- Seals a flat plastic cover on the rim of an aluminium hull against splash water.
- Rim: 339 x 206 mm outside, 8 mm wide.
- Datum: front edge and centre line.
- M3 screws: 4.5, 170 and 334.5 mm back, 98.5 mm either side. One M4 bolt: 335 mm back, on the centre line.
- The cover lands on 3.4 mm pips that hold it 1 mm off the rim. Back / either side: 4.5/89, 14.5/99, 160/99, 180/99, 324.5/99, 334.5/89, 334.5/10.
- Six small screws must close it without bowing the cover.
- Air inside may reach 75 °C. The cover comes off for service.
- 40 a year.

Only six M3 screws and one M4 bolt press on more than a metre of rim, so the gasket must be soft. Closed-cell silicone foam of a soft grade, 1.5 mm thick, is squeezed by a third to the 1 mm that the pips leave. Silicone stays springy at 75 °C, where polyethylene foam would stay flat and leak after the cover has been off. The pips, not the foam, then carry the screws' force, and the squeeze is the same at every closing.

It is one closed frame, 8 mm wide like the rim, with no joint that could leak. Laser cutting from sheet needs no die, which 40 a year would hardly repay. Neoprene or PVC foam must not take the silicone's place there: under the laser they give off hydrogen chloride.

Holes of 3.4 mm pass the six screws and leave 1.8 mm of foam on the inner side. Fourteen holes of 3.7 mm clear the pips, so that no foam is caught under them. The rear bolt's hole is 4.1 mm, close round its shank.

CAD program (build123d, mm):

```python
"""Cover gasket. x points back, from 156 mm behind the front edge; y counts from the centre line, and z up from the rim."""

from build123d import *

HULL_FRONT = -156
HULL_REAR = 183
HULL_HALF = 103
WALL = 8
HULL_INSIDE = HULL_HALF - WALL
RIM = 4.5  # screws in a wall's edge stand this far from the outside
RIM_Y = HULL_HALF - RIM
END_X = (HULL_FRONT + RIM, HULL_REAR - RIM)
MID_X = 14
COVER_R = 4
GASKET_T = 1.5
COVER_SCREWS = [(x, s * RIM_Y, z) for x, z in ((END_X[0], 118), (MID_X, 127), (END_X[1], 127)) for s in (-1, 1)]
STOP_D, STOP_Y, STOP_OFF = 3.4, HULL_HALF - WALL / 2, 10  # pips beside the screws, on which the cover lands
HEEL_BOLT = (HULL_REAR - WALL / 2, 0)
COVER_STOPS = [(x, s * y) for s in (-1, 1)
               for x, y in [(END_X[0], STOP_Y - STOP_OFF), (END_X[0] + STOP_OFF, STOP_Y), (MID_X - STOP_OFF, STOP_Y), (MID_X + STOP_OFF, STOP_Y),
                            (END_X[1] - STOP_OFF, STOP_Y), (END_X[1], STOP_Y - STOP_OFF), (END_X[1], STOP_OFF)]]
CLEAR = {2: 2.4, 2.5: 2.9, 3: 3.4, 4: 4.5, 5: 5.5, 6: 6.6}
UP = (0, 0, 1)
DOWN = (0, 0, -1)
STANDING = (Align.CENTER, Align.CENTER, Align.MIN)
CUT = Mode.SUBTRACT


def rods(places, d, length, way=UP, mode=Mode.ADD):
    """Round bosses that start at the places and run along way."""
    with Locations(*[Plane(origin=p, z_dir=way) for p in places]):
        Cylinder(d / 2, length, align=STANDING, mode=mode)


def holes(places, d, depth, way=DOWN):
    rods(places, d, depth, way, CUT)


def panel(x, y, radius, plane=Plane.XY):
    """A rounded rectangle between two values on each axis of the plane."""
    with BuildSketch(plane) as sketch:
        with Locations((sum(x) / 2, sum(y) / 2)):
            RectangleRounded(abs(x[1] - x[0]), abs(y[1] - y[0]), radius)
    return sketch.sketch


with BuildPart() as gasket:
    extrude(panel((HULL_FRONT, HULL_REAR), (-HULL_HALF, HULL_HALF), COVER_R + 0.5), GASKET_T)
    extrude(panel((HULL_FRONT + WALL, HULL_REAR - WALL), (-HULL_INSIDE, HULL_INSIDE), 6), GASKET_T, mode=CUT)
    holes([p[:2] for p in COVER_SCREWS], CLEAR[3], GASKET_T, UP)
    holes([HEEL_BOLT], 4.1, GASKET_T, UP)
    holes(COVER_STOPS, STOP_D + 0.3, GASKET_T, UP)

result = gasket.part
```
